The first reduction after a servo's motor is a wheel and pinion in one, turning freely on a fixed 1.8 mm steel pin. Heights count from the wheel's underside.

The motor's pinion has 10 teeth, module 0.2, shift +0.4, and stands 7.05 mm away, from −0.7 to 1.2. It should be reduced 6.1:1. The gear then drives a 53-tooth wheel, module 0.2, shift −1.18, at 6.7 mm centres and from 1.4 to 2.6, with a ratio of about 3.5:1. A brass bush lies at −0.1 and another gear at 3.0.

Expect 2,400 rpm unloaded and 0.045 N·m at stall, in grease. The case is 14.6 mm wide inside. We have no hob under module 0.3 and cannot grind a bore this small. Yearly need: 50,000.

Module 0.2 is below our hobs, and a coarser wheel would not fit the case, so wheel and pinion are moulded together in 42CrMo4 and hardened.

The wheel has 61 teeth and is 12.3 mm over its tips. Tooth force from the motor is small, about 8 N, so 1.0 mm of face is enough. That also leaves 0.4 mm to the next wheel above.

The pinion is settled by the pin. With 15 teeth and a shift of +0.6, 0.46 mm of steel remains between root and bore. Twelve teeth would leave only 0.16 mm. It carries about 30 N at stall, and its 1.9 mm length covers the mating wheel.

Total height is 2.9 mm, for 0.1 mm of play at each end. The bore is 1.82 mm, reamed before hardening, with a small lead-in at the top, where the pin enters.

CAD program (build123d, mm):

```python
"""First gear. Wheel and pinion in one hardened piece."""

import math
from collections import namedtuple
from build123d import *

LEAD_IN, SMALL_LEAD_IN = 0.3, 0.2
Gear = namedtuple("Gear", "module teeth shift tip_d")
PRESSURE_ANGLE = 20
BACKLASH = 0.01  # off each tooth; the wheels' shifts give the rest
FIRST_WHEEL = Gear(0.2, 61, -0.75, 12.3)
FIRST_PINION = Gear(0.2, 15, 0.6, 3.6)
MIDDLE_BORE_D = 1.82
FIRST_FACE = 1.0
FIRST_HEIGHT = 2.9


def polar(radius, degrees):
    return radius * math.cos(math.radians(degrees)), radius * math.sin(math.radians(degrees))


UP = (Align.CENTER, Align.CENTER, Align.MIN)
FLIPPED = (180, 0, 0)


def gear_outline(plane, gear, turn=0.0, solid_gaps=()):
    """Involute teeth with fully rounded roots, the first centred on +x before the turn. Gap k follows tooth k."""
    pressure = math.radians(PRESSURE_ANGLE)
    pitch_r = gear.module * gear.teeth / 2
    base_r, root_r, tip_r = pitch_r * math.cos(pressure), pitch_r - (1.25 - gear.shift) * gear.module, gear.tip_d / 2
    thickness = gear.module * (math.pi / 2 + 2 * gear.shift * math.tan(pressure)) - BACKLASH

    def half_tooth(radius):
        roll = math.acos(min(1.0, base_r / radius))
        return math.degrees(thickness / (2 * pitch_r) + math.tan(pressure) - pressure - math.tan(roll) + roll)

    # The root is one arc that touches the root circle and blends into both flanks
    step, centre_r = 360 / gear.teeth, root_r
    for _ in range(40):
        half_gap = math.radians(step / 2 - half_tooth(centre_r))
        centre_r = root_r + base_r * half_gap
    unwound = math.sqrt(max(centre_r ** 2 - base_r ** 2, 0)) - (centre_r - root_r)
    below_base = math.radians(step / 2 - half_tooth(base_r))
    blend_r = math.hypot(base_r, unwound) if unwound > 0 else root_r * math.cos(below_base) / (1 - math.sin(below_base))

    flank = [(r, half_tooth(r)) for r in (blend_r + (tip_r - blend_r) * k / 4 for k in range(5))]
    gaps = [k for k in range(gear.teeth) if k not in solid_gaps]
    with BuildSketch(plane) as outline:
        with BuildLine():
            for gap, following in zip(gaps, gaps[1:] + [gaps[0] + gear.teeth]):
                at, land_end = turn + gap * step, turn + following * step
                falling = [polar(r, at + a) for r, a in reversed(flank)]
                rising = [polar(r, at + step - a) for r, a in flank]
                Spline(*falling)
                ThreePointArc(falling[-1], polar(root_r, at + step / 2), rising[0])
                Spline(*rising)
                ThreePointArc(rising[-1], polar(tip_r, (at + step + land_end) / 2), polar(tip_r, land_end + flank[-1][1]))
        make_face()
    return outline.sketch


def lead_in(diameter, size=LEAD_IN):
    """The cone that opens a bore at z = 0; the bore runs toward +z."""
    return Solid.make_cone(diameter / 2 + size, diameter / 2, size)


with BuildPart() as gear:
    extrude(gear_outline(Plane.XY, FIRST_WHEEL), FIRST_FACE)
    extrude(gear_outline(Plane.XY.offset(FIRST_FACE), FIRST_PINION), FIRST_HEIGHT - FIRST_FACE)
    Cylinder(MIDDLE_BORE_D / 2, FIRST_HEIGHT, align=UP, mode=Mode.SUBTRACT)
    with Locations(Location((0, 0, FIRST_HEIGHT), FLIPPED)):
        add(lead_in(MIDDLE_BORE_D, SMALL_LEAD_IN), mode=Mode.SUBTRACT)

result = gear.part
```
